- Three-way lever for a model-car servo, for links to either side or to the front. Outdoors, wet and muddy.
- Shaft: standard 25-tooth spline, 5.9 mm over the teeth and 5.3 at the roots, with an M3 thread in its end. The servo's housing lies 4.5 mm below the shaft's end and must not be touched.
- An M3 x 6 screw, head 5.1 x 2 mm, holds the lever down. Its head must not stand above the arms.
- Links: M3 ball studs that cut their own thread, at 13 and 18 mm from the axis, on arms at 0, 180 and 270 degrees.
- Torque 0.88 N m at stall, so up to 68 N at a stud.
- Pushed on by hand. One with each servo, 50,000 a year.

Glass-filled nylon, PA6-GF30, is stiff enough for the arms and tough enough for a stud to cut into. Moulding gives the fine spline directly.

The spline is the critical place. 0.88 N m at 2.8 mm radius is 314 N, shared by about 3.1 mm of full teeth, or some 12 MPa in shear. The socket is 0.04 tighter than the shaft, so the fit has no play. A 6.3 mm cone at its mouth lets the hand find the teeth. It is 4.1 deep, which keeps the hub 0.4 off the housing.

The hub is 10 mm across, with 2 mm of wall outside the teeth. The screw head sinks into a 2.2 mm seat, over a 1.7 mm web.

Arms of 12 x 3 mm see under 10 MPa in bending from 49 N at the outer hole. The holes are 2.5 mm, and a pad on one arm doubles their depth to 6 mm. Ejector marks are sunk 0.1.

The model, in FreeCAD:

```python
"""T horn."""

import math
import FreeCAD as App
import Part
from FreeCAD import Vector

SPLINE_TEETH, SPLINE_D, SPLINE_ROOT, SPLINE_LAND = 25, 5.9, 5.3, 2.4  # standard 25-tooth servo spline; land in degrees
ARM_W, ARM_T, HORN_HOLE, HORN_EDGE = 12, 3, 2.5, 0.2
HORN_HUB_D, HORN_HUB_H, SOCKET_DEPTH, HORN_GRIP = 10, 5, 4.1, 0.04
SOCKET_MOUTH, SOCKET_LEAD = 6.3, 0.6
SEAT_D, SEAT_DEPTH, SEAT_HOLE = 6, 2.2, 3.2
T_REACH, T_HOLES, T_ARMS = 21.2, (13, 18), (0, 180, 270)
HORN_PAD_W, HORN_PAD_H = 5.9, 3
EJECTOR_Y = 3.4
EJECTOR_D = 2.6
EJECTOR_DEPTH = 0.1


def polar(r, degrees):
    return r * math.cos(math.radians(degrees)), r * math.sin(math.radians(degrees))


def spline_points(less=0, first=0):
    """Corners of the 25 vee teeth, four a tooth."""
    step, tip, root = 360 / SPLINE_TEETH, (SPLINE_D - less) / 2, (SPLINE_ROOT - less) / 2
    half, foot = SPLINE_LAND / 2, (step - SPLINE_LAND) / 2
    return [polar(r, first + k * step + a) for k in range(SPLINE_TEETH) for r, a in ((root, -foot), (tip, -half), (tip, half), (root, foot))]


def line(a, b):
    return Part.LineSegment(a, b).toShape()


def arc(a, b, c):
    return Part.Arc(a, b, c).toShape()


def slot(x1, x2, r, z):
    """Outline of a slot along X between two end centres."""
    return Part.Wire([
        line(Vector(x1, r, z), Vector(x2, r, z)),
        arc(Vector(x2, r, z), Vector(x2 + r, 0, z), Vector(x2, -r, z)),
        line(Vector(x2, -r, z), Vector(x1, -r, z)),
        arc(Vector(x1, -r, z), Vector(x1 - r, 0, z), Vector(x1, r, z)),
    ])


def edges_at(shape, z):
    return [e for e in shape.Edges if abs(e.CenterOfMass.z - z) < 1e-3]


def horn(width, reach, holes):
    """The arm with the pad lies along +X and the hub points down. Origin on the axis, level with the arms' underside; the shaft's end comes to z = -0.9."""
    r = width / 2
    end = reach - r
    outline = Part.Wire([
        line(Vector(-end, r, 0), Vector(end, r, 0)),
        arc(Vector(end, r, 0), Vector(reach, 0, 0), Vector(end, -r, 0)),
        line(Vector(end, -r, 0), Vector(r, -r, 0)),
        line(Vector(r, -r, 0), Vector(r, -end, 0)),
        arc(Vector(r, -end, 0), Vector(0, -reach, 0), Vector(-r, -end, 0)),
        line(Vector(-r, -end, 0), Vector(-r, -r, 0)),
        line(Vector(-r, -r, 0), Vector(-end, -r, 0)),
        arc(Vector(-end, -r, 0), Vector(-reach, 0, 0), Vector(-end, r, 0)),
    ])
    body = Part.Face(outline).extrude(Vector(0, 0, ARM_T))
    body = body.makeFillet(HORN_EDGE, edges_at(body, ARM_T))
    body = body.makeChamfer(HORN_EDGE / 2, edges_at(body, 0))

    top = ARM_T + HORN_PAD_H
    pad_r = HORN_PAD_W / 2
    draft = HORN_PAD_H * math.tan(math.radians(1.5))
    pad = Part.makeLoft([slot(holes[0], holes[1], pad_r, ARM_T), slot(holes[0], holes[1], pad_r - draft, top)], True, True)
    body = body.fuse(pad).removeSplitter()
    body = body.makeFillet(HORN_EDGE, edges_at(body, top))

    hub = Part.makeCone(HORN_HUB_D / 2 - 0.1, HORN_HUB_D / 2, HORN_HUB_H, Vector(0, 0, -HORN_HUB_H))
    body = body.fuse(hub).removeSplitter()
    body = body.makeFillet(HORN_EDGE, edges_at(body, -HORN_HUB_H))

    # socket for the standard 25-tooth servo spline
    points = [Vector(x, y, -HORN_HUB_H) for x, y in spline_points(HORN_GRIP, 90)]
    socket = Part.Face(Part.makePolygon(points + points[:1])).extrude(Vector(0, 0, SOCKET_DEPTH))
    body = body.cut(socket)
    body = body.cut(Part.makeCone(SOCKET_MOUTH / 2, SOCKET_MOUTH / 2 - SOCKET_LEAD, SOCKET_LEAD, Vector(0, 0, -HORN_HUB_H)))

    body = body.cut(Part.makeCylinder(SEAT_D / 2, SEAT_DEPTH, Vector(0, 0, ARM_T - SEAT_DEPTH)))
    body = body.cut(Part.makeCylinder(SEAT_HOLE / 2, HORN_HUB_H + ARM_T, Vector(0, 0, -HORN_HUB_H)))
    for distance in holes:
        for angle in T_ARMS:
            x, y = polar(distance, angle)
            body = body.cut(Part.makeCylinder(HORN_HOLE / 2, top + 2, Vector(x, y, -1)))
    return body


part = horn(ARM_W, T_REACH, T_HOLES)
for angle in T_ARMS:  # ejector marks
    for y in (-EJECTOR_Y, EJECTOR_Y):
        mark = Part.makeCylinder(EJECTOR_D / 2, EJECTOR_DEPTH, Vector(sum(T_HOLES) / 2, y, 0))
        mark.rotate(Vector(0, 0, 0), Vector(0, 0, 1), angle)
        part = part.cut(mark)

result = part.removeSplitter()
Part.show(result)
```
